This part takes the torque of a strain wave gear, 45 N m lasting and 70 N m at peak, through a crossed roller bearing to a robot link, and also bears a 40 N m tilting load. From the bearing's rear face (z = 0, output forward), the inner ring is 30 mm in bore and 10 mm wide with a 0.5 mm shim before it, a lip seal for a 40 mm shaft lies at z = 11 to 15 in a still retainer that ends at z = 15, and the link seats at z = 21.5 in a 62 mm recess with eight M4 screws on a 52 mm circle, reaching 5.5 mm in, and a 3 mm pin midway between two of them. Behind, a steel ring that also clamps the bearing, and the gear's cup, are held by six M5 screws of class 12.9 on a 19 mm circle, reaching 7.5 mm in, and two 3 mm pins on a 21.3 mm circle; a 9.99 mm cable tube is bonded through the middle, and 4,500 are needed a year.

Threads, a bearing seat and a seal track share one small piece, so it is turned from C45 steel; bare aluminium would wear under the seal's lip.

The diameters step up toward the link: 30.01 mm for a light press in the bearing, 40 mm for the seal, and a 61.97 mm flange, 6 mm thick, that centres the link. The flange begins at z = 15.5, half a millimetre clear of the retainer.

The rear end stops 0.02 mm inside the bearing's rear face. The clamp ring therefore meets the inner ring first and pinches it against the shim and the 40 mm shoulder.

Six M5 screws at about 10 kN each and a friction of 0.15 carry 6 × 10,000 × 0.15 × 0.0095 = 86 N m. That is above the 70 N m peak if the faces are clean and dry; the two pins are the reserve. The 10.02 mm bore leaves 0.03 mm for the tube's adhesive.

The part in CadQuery (millimetres):

```python
"""Large output shaft. +z is toward the output, and the bearing's rear face, the brief's z = 0, lies at z = 39.9 here."""

import cadquery as cq

JOINT_GAP = 0.5  # between the retainer and the flange
SLIP = 0.03
SNUG = 0.01
PRESS = 0.01
TIGHT = 0.03
LEAD_IN = 0.4
PITCH = {2: 0.4, 2.5: 0.45, 3: 0.5, 4: 0.7, 5: 0.8, 6: 1, 8: 1}
TAP_DRILL = {2: 1.6, 2.5: 2.05, 3: 2.5, 4: 3.3, 5: 4.2, 6: 5, 8: 7}
DOWEL_D = 3
CUP_DOWEL_SUNK = 4.2
SPLINE_Z = 9
RING_T = 3
RETAINER_T = 5
SHIM_T, PINCH = 0.5, 0.02  # the shim at the inner ring is picked in steps of 0.02 to leave this pinch
TUBE_D = 10

cup_length = 27.9
boss_pcd, boss_screw = 19, 5
cup_dowel_pcd = 21.3
roller_bore, roller_width = 30, 10
seal_d = 40
output_d, output_t, output_pcd, output_screw, output_screws = 62, 6, 52, 4, 8

roller_z = SPLINE_Z + cup_length + RING_T
roller_front = roller_z + roller_width
output_z = roller_front + RETAINER_T + JOINT_GAP + output_t

start = roller_z + PINCH
shoulder = roller_front + SHIM_T
under = output_z - output_t
bore = TUBE_D - SNUG + SLIP


def disc(d, z, top):
    return cq.Workplane("XY", origin=(0, 0, z)).circle(d / 2).extrude(top - z)


def blind_holes(pcd, count, first, profile):
    """Cutters for equal holes in the back face. profile holds the (diameter, depth) of each corner."""
    points = [(0, 0)] + [(d / 2, depth) for d, depth in profile]
    cutter = cq.Workplane("XZ").polyline(points).close().revolve(360, (0, 0, 0), (0, 1, 0)).val()
    return (
        cq.Workplane("XY", origin=(0, 0, start))
        .polarArray(pcd / 2, first, 360, count)
        .eachpoint(lambda place: cutter.moved(place), True)
    )


# bearing seat, seal seat and output flange
shaft = disc(roller_bore + PRESS, start, shoulder).faces("<Z").edges().chamfer(0.6)
seal_seat = disc(seal_d, shoulder, under).faces("<Z").edges().chamfer(0.6)
flange = (
    disc(output_d - SLIP, under, output_z)
    .faces("<Z").edges().chamfer(0.3)
    .faces(">Z").edges().chamfer(LEAD_IN)
)
shaft = shaft.union(seal_seat).union(flange)

# bore for the tube
shaft = (
    shaft.faces(">Z").workplane(origin=(0, 0, 0)).hole(bore)
    .edges(cq.selectors.RadiusNthSelector(0)).chamfer(LEAD_IN)
)

# flexspline threads
tap_depth = 9.5
tap_drill = TAP_DRILL[boss_screw]
drill_depth = tap_depth + 2 * PITCH[boss_screw]
shaft = shaft.cut(blind_holes(boss_pcd, 6, 0, [
    (boss_screw, 0), (boss_screw, tap_depth), (tap_drill, tap_depth),
    (tap_drill, drill_depth), (0, drill_depth + 0.3 * tap_drill),
]))

# flexspline dowel holes
dowel_hole = DOWEL_D - TIGHT
dowel_drill = round(dowel_hole - 0.1, 1)
dowel_depth = CUP_DOWEL_SUNK + 0.8
shaft = shaft.cut(blind_holes(cup_dowel_pcd, 2, 90, [
    (dowel_hole, 0), (dowel_hole, dowel_depth), (0, dowel_depth + 0.3 * dowel_drill),
]))

# link threads and dowel hole, through the flange
result = (
    shaft.faces(">Z").workplane(origin=(0, 0, 0))
    .polarArray(output_pcd / 2, 0, 360, output_screws).hole(output_screw)
    .faces(">Z").workplane(origin=(0, 0, 0))
    .polarArray(output_pcd / 2, 180 / output_screws, 360, 1).hole(dowel_hole)
)
```
